A belt-driven slider runs on a rail along a flat bed, 40 mm wide, and needs a hard stop at each end. At the front end the belt's idler must be held too. Two stops per instrument make 2,000 a year, and I want one part number.

Datum: x from the bed's left edge, z from its top, y from the line of the fixing screws, positive towards the slider at the front end.

- M4 screws come up through the bed at x 7 and 33 and stand 6 mm proud.
- The slider must stop at y 8 in front and y -8 at the rear. Its end face covers the bed's whole width from z 15 to 23.5.
- The idler's axis runs along x at y -2, z 26.5; its belt is centred on x 50.5. It turns on an M4 screw.

The motor can drive the slider into the stop with 41 N. The belt then pulls the idler with up to 82 N. Dry, indoors, up to 45 °C.

Everything here can be a plain block: 40 x 16 x 35 mm, sawn from 6061-T6 bar, drilled and tapped, then anodised. The 16 mm puts both faces 8 mm from the screw line, so the same block serves either end. The idler's thread simply stays empty at the rear.

Two M4 threads, 11 mm deep, take the screws from below. The belt's pull is the worst load: 82 N x 26.5 mm, held over 8 mm from screw line to edge, is 272 N, or 136 N a screw. The belt also runs 30.5 mm beside the screws' middle, which adds 82 x 30.5 / 26 = 96 N of shear to the direct 41 N on each. That is light work for M4.

The height of 35 mm covers the slider's end face and leaves 8.5 mm of metal above the idler's axis. Its M4 thread enters the right side, also 11 mm deep, well above the two from below.

The part in build123d (millimetres):

```python
"""End block. Here the bed's left edge lies at x = 41 and its top at z = 34; y = 0 is the line of the fixing screws."""

from build123d import *

def span(size, middle=0):
    return middle - size / 2, middle + size / 2


SHEET = 2
FOOT_H = 20
FLOOR = FOOT_H + SHEET
M4_DEEP = 11
OUT = 154
IN = 126
SLIDER_Y = 225
SLIDER_L = 44
BED_X = (41, 81)
BED_TOP = FLOOR + 12
BLOCK_T = 16
BLOCK_TOP = 69
BLOCK_Y = SLIDER_Y - (SLIDER_L + BLOCK_T) / 2 - OUT, SLIDER_Y + (SLIDER_L + BLOCK_T) / 2 + IN
BELT_Z = 60.5
IDLER_Y = 39
BLOCK_FEET = BED_X[0] + 7, BED_X[1] - 7
LEFT = (-1, 0, 0)
UP = (0, 0, 1)
CUT, LOW = Mode.SUBTRACT, (Align.CENTER, Align.CENTER, Align.MIN)


def aim(place, way):
    """A place whose z axis points the given way."""
    return Plane(place, z_dir=way).location


def block(x, y, z, mode=Mode.ADD):
    """A box between limits."""
    with Locations((sum(x) / 2, sum(y) / 2, sum(z) / 2)):
        Box(*(abs(b - a) for a, b in (x, y, z)), mode=mode)


def bore(places, way, d, depth, mode=CUT):
    """Round holes, or pegs, that start at places and run the given way."""
    with Locations(*[aim(p, way) for p in places]):
        Cylinder(d / 2, depth, align=LOW, mode=mode)


with BuildPart() as stop:
    block(BED_X, span(BLOCK_T), (BED_TOP, BLOCK_TOP))
    bore([(x, 0, BED_TOP) for x in BLOCK_FEET], UP, 4, M4_DEEP)
    bore([(BED_X[1], IDLER_Y - BLOCK_Y[0], BELT_Z)], LEFT, 4, M4_DEEP)

result = stop.part
```
